On top of a lift ram sits a yoke with a chain sheave. This part is the yoke's floor: it takes the ram's push and passes it to the two cheeks that hold the sheave.

Heights from the plunger's end face, on the ram's axis.
- Plunger: 75 diameter, flat end, M16 thread in the middle.
- Cheeks: steel, 12 thick and 80 wide at the bottom, inner faces 76 apart, starting at height 0.
- Sheave: axis at height 110, square to the cheeks. Its two flanges are 140 in diameter, 60 apart; between them the tread is 118.

The ram pushes with up to 64 kN at relief pressure, half to each cheek, and with about 39 kN at every lift of a full load. The yoke must come off the plunger with a spanner or key when the seal is changed. Indoor truck, 150 a year, one each.

The plunger is almost as wide as the gap between the cheeks, so the force needs to travel very little sideways. A plain block does it, but for its weld edges: S355 flat bar, 80 × 76 × 25 mm, sawn, bevelled along two lower edges and drilled, then welded between the cheeks.

Taken as a beam across the 76 mm gap with 64 kN spread along it, the moment is 64,000 × 76 / 8 = 608 N m. The section through the hole has 6,510 mm³, which gives 93 MPa. The edges pass 32 kN each to the cheeks. Over 80 × 25 that would be 16 MPa, but only the welds carry it, and the block lies flush with the cheeks below. With square edges there would be room for a fillet on top only, which at 8 mm would bear 71 MPa, and the seam would stay open underneath. So the two lower edges along the cheeks have a bevel of 10 mm at 45°, welded full and ground flush for the plunger. With an 8 mm fillet on top, and 2 mm of the bevel's depth not counted at the root, the throats are 8 + 5.6 mm over a length of 80, which gives 29 MPa.

The height is limited by the sheave, whose flanges come down to 40 mm above the plunger. At 25 mm thick the block clears them by 15. One 17.5 mm hole takes an M16 cap screw into the plunger. Its head rises to 41 mm, but between the flanges, 10 mm below the tread. It is reached with a key before the sheave is fitted.

CAD program (FreeCAD, mm):

```python
"""Yoke base."""

import FreeCAD as App
import Part
from FreeCAD import Vector

CLEAR = {3: 3.4, 4: 4.5, 5: 5.5, 6: 6.6, 8: 9, 10: 11, 12: 13.5, 14: 15.5, 16: 17.5, 20: 22}  # ISO 273
YOKE_T = 25
YOKE_GAP = 76
YOKE_BEVEL = 10

base = Part.makeBox(80, YOKE_GAP, YOKE_T, Vector(-40, -YOKE_GAP / 2, 0))
bevelled = [
    e for e in base.Edges
    if e.BoundBox.XLength > 79 and abs(e.CenterOfMass.z) < 1e-6
]
base = base.makeChamfer(YOKE_BEVEL, bevelled)  # for the welds to the cheeks, ground flush under the plunger
base = base.cut(Part.makeCylinder(CLEAR[16] / 2, YOKE_T))

result = base
Part.show(result)
```
